A mower's deck is lifted by bell cranks, each made of two equal cheeks with 10 mm between them for a hanger; 2,400 cheeks are needed a year. From the pivot's centre, a second hub lies 12 mm along and 82 mm up, and the hanger's 12 mm pin 110 mm along at pivot height; both hubs are 22 mm in diameter and run through both cheeks. An actuator can push the upper hub sideways with 2,500 N, all on one crank, while the deck resists at the hanger's pin, and a channel's back passes 15 mm above the upper hub's centre; grass and water reach it all.

The actuator's push becomes 2,500 × 82 / 110 = 1,864 N across the lower arm at the hanger's pin, or 932 N for each cheek. A bare lower arm, 21.6 mm deep and 5 mm thick, would see 932 × 99 / 389 = 237 MPa at its root, about the yield of S235. A third side from the upper hub to the pin makes a triangle, whose sides mostly pull and push.

So the cheek is a 5 mm triangular plate of S235 with a window in its middle, whose corners are rounded to 6 mm. The laser cuts outline, window and holes in one go.

The hub holes are 22.3 mm, a slip fit for welding. The pin hole is 12.3 mm. Round the upper hub the outline has a radius of 14.5 mm, which just passes under the channel's back at any angle.

The part in build123d (millimetres):

```python
"""Crank plate."""

import math
from build123d import *

def sin(a):
    return math.sin(math.radians(a))


def cos(a):
    return math.cos(math.radians(a))


CRANK_TOP = (12, 82)
CRANK_END = (110, 0)
CRANK_R = 12
CRANK_T = 5
CRANK_HUB_D = 22
PIN_HOLE = 12.3


def outline(points, radius=0):
    """A polygon; radius rounds all corners, or is a list with one for each."""
    radii = radius if isinstance(radius, (list, tuple)) else [radius] * len(points)
    shape = Face(Wire.make_polygon([(x, y, 0) for x, y in points]))
    for (x, y), r in zip(points, radii):
        if r:
            shape = shape.fillet_2d(r, [min(shape.vertices(), key=lambda v: math.hypot(v.X - x, v.Y - y))])
    return shape if shape.normal_at().Z > 0 else -shape


def plate(shape, t, holes=()):
    """shape, t thick, with holes (x, y, diameter)."""
    with BuildPart() as piece:
        with BuildSketch(Plane.XZ):
            add(shape)
            for x, y, d in holes:
                with Locations((x, y)):
                    Circle(d / 2, mode=Mode.SUBTRACT)
        extrude(amount=t / 2, both=True)
    return piece.part


def round_hull(circles):
    """The outline round circles (x, y, radius) that are listed anticlockwise."""
    edges, normals = [], []
    for (x0, y0, r0), (x1, y1, r1) in zip(circles, circles[1:] + circles[:1]):
        normals.append(math.degrees(math.atan2(y1 - y0, x1 - x0) - math.acos((r0 - r1) / math.hypot(x1 - x0, y1 - y0))))
    for k, (x, y, r) in enumerate(circles):
        a, b = normals[k - 1], normals[k - 1] + (normals[k] - normals[k - 1]) % 360
        x1, y1, r1 = circles[(k + 1) % len(circles)]
        rim = [(x + r * cos(t), y + r * sin(t)) for t in (a, (a + b) / 2, b)]
        edges += [Edge.make_three_point_arc(*rim), Edge.make_line(rim[2], (x1 + r1 * cos(b), y1 + r1 * sin(b)))]
    return Face(Wire(edges))


with BuildSketch() as shape:
    add(round_hull([(0, 0, 15), (*CRANK_END, CRANK_R), (*CRANK_TOP, 14.5)]))
    add(outline([(9.5, 7), (82, 7), (18.5, 62)], 6), mode=Mode.SUBTRACT)

result = plate(shape.sketch, CRANK_T, [(0, 0, CRANK_HUB_D + 0.3), (*CRANK_TOP, CRANK_HUB_D + 0.3), (*CRANK_END, PIN_HOLE)])
```
